Back cover for the small loudspeaker in a talking toy. It holds the speaker against a grille and closes off the air behind it. Datum: speaker's seat at z 0, speaker axis x = y = 0, inside of the toy toward -z, mm.
- Speaker: 28 across, rim 1.1 thick, magnet reaching z -5, solder pads at x -9.
- Seat ring on the toy's shell: bore 28.3, outside 31, ending at z -3.
- Two screw posts at y ±19.5, also ending at z -3, for 2.2 x 8 screws.
- Two leads of 1.1 outside diameter leave on the -x side. They are soldered before the cover goes on and must not pull on the pads.
- Closed space wanted behind the rim: at least 9 cm³, speaker's magnet included.
- Free depth inside the toy: 30.
- 30,000 a year.

A cup with a flange can do all three jobs with the help of a foam ring, a knot and a dab of glue, and ABS moulds it in one shot. The flange is 1.5 mm thick and lies on ring and posts at z -3. From there the cup's nose, 27.8 mm across, reaches into the ring and stops at z -1.6, 0.5 mm short of the speaker's rim. A soft foam ring 1 mm thick, 28 mm outside and 24 mm inside, goes between nose and rim. Two screws through the flange's ears hold the cover and squeeze the foam to 0.5 mm, which presses the speaker on its seat. A nose that reaches the rim itself, at z -1.1, lands together with the flange and has nothing to squeeze, so a rim or nose only 0.1 mm short leaves the speaker loose to buzz. With the foam, that only eases the squeeze to 0.6 mm.

The cup reaches back to z -24, with walls of about 1.5 mm and a 1.4 mm bottom. Inside it measures 24.4 mm across at the bottom and a little more toward the mouth, which closes about 10 cm³.

The leads are already soldered, so a hole would mean threading them. I use a slot that is open at the rim and reaches z -7.5. It narrows from 1.3 to 1.1 mm, so it is nowhere narrower than a lead and does not grip: with the slot alone, a tug on the leads reaches the pads. So the leads are knotted together just inside the cup, 10 mm from the pads. The knot is too thick for the slot, and since the slot is only about 5 mm from the pads, some slack stays between knot and pads. Whether that takes the pull off the pads is to be tested.

Nor does the slot alone close off the air. The two leads fill only its last 2.2 mm, and above them a gap of about 2.3 x 1.2 mm stays open up to the ring at z -3. A dab of hot-melt glue fills it once the cover is screwed on.

CAD program (CadQuery, mm):

```python
"""Speaker housing. A cup whose nose presses the speaker's rim on its seat through a foam ring, with 10 cm3 behind it; z = 0 is the seat."""

from math import radians, tan
import cadquery as cq

LEAD_D = 1.1
SPEAKER_D = 28
SPEAKER_RIM = 1.1
SPEAKER_FOAM = 0.5  # the foam ring between rim and nose as squeezed; 1 mm when free
SPEAKER_SCREW = 19.5
SPEAKER_CUP_H = 24
SPEAKER_SEAT_H = 3
SPEAKER_SLOT = 7.5
SMALL = (2.2, 8, 4.2, 1.83, 1.75, 2.5, 4.6)


def turned(profile):
    """A profile of (radius, height) revolved about z."""
    return cq.Workplane("XZ").polyline(profile).close().revolve(360, (0, 0, 0), (0, 1, 0))


def lead_slot():
    """The slot in the speaker's housing, open to its rim, through which the two leads leave. They are knotted inside the cup, and hot-melt glue fills the gap over them."""
    return (
        cq.Workplane("XY", origin=(-SPEAKER_D / 2, 0, -SPEAKER_SLOT))
        .rect(7, LEAD_D)
        .workplane(offset=SPEAKER_SLOT)
        .rect(7, LEAD_D + 0.3)
        .loft(ruled=True)
    )


r = SPEAKER_D / 2
seat = (0, 0, -SPEAKER_SEAT_H)
ears = cq.Workplane("XY", origin=seat).slot2D(2 * SPEAKER_SCREW + 6.5, 6.5, 90).extrude(-1.5)
flange = (
    cq.Workplane("XY", origin=seat)
    .circle(r + 1.5)
    .extrude(-1.5)
    .union(ears)
    .rarray(1, 2 * SPEAKER_SCREW, 1, 2)
    .circle(SMALL[5] / 2)
    .cutThruAll()
)
cup = turned([
    (0, -SPEAKER_RIM - SPEAKER_FOAM),
    (r - 0.1, -SPEAKER_RIM - SPEAKER_FOAM),
    (r, -SPEAKER_SEAT_H - 0.7),
    (r - 0.4, -SPEAKER_CUP_H),
    (0, -SPEAKER_CUP_H),
])
floor = 1.4 - SPEAKER_CUP_H
cavity = turned([
    (0, floor),
    (r - 1.8, floor),
    (r - 1.8 + SPEAKER_CUP_H * tan(radians(1)), floor + SPEAKER_CUP_H),
    (0, floor + SPEAKER_CUP_H),
])

result = flange.union(cup).cut(cavity).cut(lead_slot())
```
